In a geared claw, one jaw's arm swings 67.8° on this bush, which slides over an M4 stud standing out of the base plate. With the base's front face as datum, the 2 mm thick arm runs from 2 to 4 mm and has a reamed 6 mm bore. A wave washer, 6.4 mm inside, 12 mm outside and 0.35 mm high as fitted, must sit under the arm and push it with 40 N against a plain washer in front, 4.3 mm inside and 8 mm outside. A lock nut tightened to 1 N m holds that washer, and must never clamp the arm. The arm loads the bush sideways with up to 93 N, greased, in dry rooms. Production is 10,000 a year.

The nut has to tighten on something other than the arm, so the bush is a solid 4.0 mm stop between base and front washer. It is turned from brass C360, which cuts cleanly and runs well against the greased aluminium arm.

A flange 1.65 mm high seats the wave washer. Above it the journal stands 2.35 mm: 2 mm for the arm and 0.35 mm for the spring. That length sets the spring's force, so it is held to 0.02 mm. The flange is 10 mm across, which supports the wave washer's mean circle of 9.2 mm.

The journal measures 5.94 mm and leaves 0.06 mm in the bore. The arm bears on the 1.7 mm short of the end chamfer, so side load gives 93 / (5.94 × 1.7) = 9.2 MPa.

The nut pulls with roughly 1 / (0.2 × 0.004) = 1250 N. Over the 7.9 mm² of end face that the washer touches, this is about 160 MPa, around half of yield for half-hard bar.

Journal, seat and bore are turned in one chucking.

The part in OpenSCAD (millimetres):

```openscad
// Pivot bush. Its flange seats the wave washer, and the end of its journal stops the lock nut

$fn = 96;

SHEET = 2;
ARM_GAP = 2;  // between the base and the arms
LEAD_IN = 0.3;
ARM_BORE = 6;  // reamed
JOURNAL_D = ARM_BORE - 0.06;
BUSH_D = 10;
BUSH_BORE = 4.1;
BUSH_L = ARM_GAP + SHEET;
WAVE_T = 0.2;
WAVE_STROKE = 0.15;  // left until it lies flat: the nut cannot clamp the arm, even in sheet 0.1 over size
WAVE_HIGH = WAVE_T + WAVE_STROKE;
FLANGE_H = ARM_GAP - WAVE_HIGH;

module bush() {
    rotate_extrude()
        polygon([
            [BUSH_BORE / 2 + LEAD_IN, 0],
            [BUSH_D / 2, 0],
            [BUSH_D / 2, FLANGE_H],
            [JOURNAL_D / 2, FLANGE_H],
            [JOURNAL_D / 2, BUSH_L - LEAD_IN],
            [JOURNAL_D / 2 - LEAD_IN, BUSH_L],
            [BUSH_BORE / 2, BUSH_L],
            [BUSH_BORE / 2, LEAD_IN],
        ]);
}

bush();
```
